Two side plates form the upper arm of a desktop robot, but only one is driven; this piece ties them together so that both turn as one. The datum is its own middle, with x toward the elbow, y across and z forward. The plates' inner faces lie at y ±29.5; each is 5 mm thick, with two slots 3.8 x 20.9 at x ±4.6, centred on z 0, and a hole for a 2.9 x 13 screw between them. The shoulder servo and the forearm's tail leave room from x -7 to 22.5. A flat lead, 3.9 x 1.3, must cross from front to rear beside the +y plate and be anchored there, out of the tail's way. The undriven plate carries 1.1 N at the elbow, 99 mm from the shoulder, so about 0.11 N m crosses over. Indoor use; 100 a year.

Screws alone would let the plates rack, so each end has two tabs that lock in the slots and one screw that only pulls the joint shut. The tabs are 3.4 mm thick and 20.5 mm long. A twist presses the two ends of each tab against opposite long sides of its slot, and each tab takes half of it: 0.055 / 0.0205 = 2.7 N at each end. They stand 2.5 mm proud of the plates, with chamfered ends to find the slots.

A 3 mm web along the rear edge runs on to x 20.3 and stiffens the frame, 2 mm short of the room's end. The print is PLA and lies on this web, so the tabs run along the layers.

The lead passes a window in the web, 5 mm by 6, open toward the +y plate. It can be laid in from the side before that plate closes it. Two slits next to it take a cable tie, and the window's edge is eased.

A channel 5.8 mm wide empties the block from the front. Its deep part starts 12 mm from each end, past the 10 mm screw pilots.

CAD program (FreeCAD, mm):

```python
"""Brace. Origin: midway between its two screws."""

import FreeCAD as App
import Part
from FreeCAD import Vector

FIT = 0.2                        # play a side between printed pieces
LEAD_IN = 0.5
BIG_PILOT = 2.3
SLOT_EASE = 0.6
PLATE_T, DRIVEN_Y, IDLER_Y = 5, -30, 29          # inner faces
TAB_T, TAB_L, TAB_PITCH, TAB_PROUD = 3.4, 20.5, 9.2, 2.5
BRACE_AT = (37.7, 2.7)
WEB_TOP, WEB_T = 58, 3
WEB_WINDOW, WEB_WINDOW_X = (5, 6), 51.5  # the gripper's lead passes the web here, out of the sweep of the forearm's tail
WEB_TIE_X, WEB_LANE, LEAD_W = 46, 25.5, 4.2
CHANNEL_DEPTH, CHANNEL_DEEP, CHANNEL_END = 7, 16, 2
TIE_W = 2.5


def row(count, pitch):
    return [(k - (count - 1) / 2) * pitch for k in range(count)]


def tabbed_block(between, wall):
    """A spacer's body with two chamfered tabs at each end."""
    length = between + 2 * (wall + TAB_PROUD)
    tabs = []
    for x in row(2, TAB_PITCH):
        tab = Part.makeBox(TAB_T, length, TAB_L, Vector(x - TAB_T / 2, -length / 2, -TAB_L / 2))
        ends = [e for e in tab.Edges if abs(e.CenterOfMass.y) > length / 2 - 0.01]
        tabs.append(tab.makeChamfer(0.8, ends))
    width = TAB_PITCH + TAB_T
    body = Part.makeBox(width, between, TAB_L, Vector(-width / 2, -between / 2, -TAB_L / 2))
    return body.multiFuse(tabs).removeSplitter()


between = IDLER_Y - DRIVEN_Y
bottom, top = -TAB_L / 2, TAB_L / 2

web_l = WEB_TOP - BRACE_AT[0]
web = Part.makeBox(web_l, between, WEB_T, Vector(0, -between / 2, bottom))
web = web.makeChamfer(LEAD_IN, [e for e in web.Edges
                                if e.CenterOfMass.x > web_l - 0.01 and e.BoundBox.YLength > between / 2])

# Window for the gripper's lead, which the idler plate closes, and two slits for its tie
window_x = WEB_WINDOW_X - BRACE_AT[0]
window = Part.makeBox(WEB_WINDOW[0], 2 * WEB_WINDOW[1], WEB_T,
                      Vector(window_x - WEB_WINDOW[0] / 2, between / 2 - WEB_WINDOW[1], bottom))
window = window.makeFillet(1, [e for e in window.Edges if e.BoundBox.ZLength > WEB_T / 2])
web = web.cut(window)
rim = [e for e in web.Edges
       if e.BoundBox.ZMax < bottom + 0.01
       and abs(e.CenterOfMass.x - window_x) < WEB_WINDOW[0] / 2 + 0.01
       and between / 2 - WEB_WINDOW[1] - 0.01 < e.CenterOfMass.y < between / 2 - 0.01]
web = web.makeChamfer(SLOT_EASE, rim)

slit = IDLER_Y - WEB_LANE - LEAD_W / 2
slit_l = TIE_W + 2 * FIT
for y in row(2, LEAD_W + slit):
    web = web.cut(Part.makeBox(slit_l, slit, WEB_T,
                               Vector(WEB_TIE_X - BRACE_AT[0] - slit_l / 2,
                                      WEB_LANE - IDLER_Y + between / 2 + y - slit / 2, bottom)))

brace = tabbed_block(between, PLATE_T).fuse(web).removeSplitter()

channel_w = TAB_PITCH - TAB_T
for length, depth in ((between - 2 * CHANNEL_END, CHANNEL_DEPTH), (between - 24, CHANNEL_DEEP)):
    brace = brace.cut(Part.makeBox(channel_w, length, depth,
                                   Vector(-channel_w / 2, -length / 2, top - depth)))

for y in (-between / 2, between / 2):
    brace = brace.cut(Part.makeCylinder(BIG_PILOT / 2, 20, Vector(0, y - 10, 0), Vector(0, 1, 0)))

result = brace.removeSplitter()
Part.show(result)
```
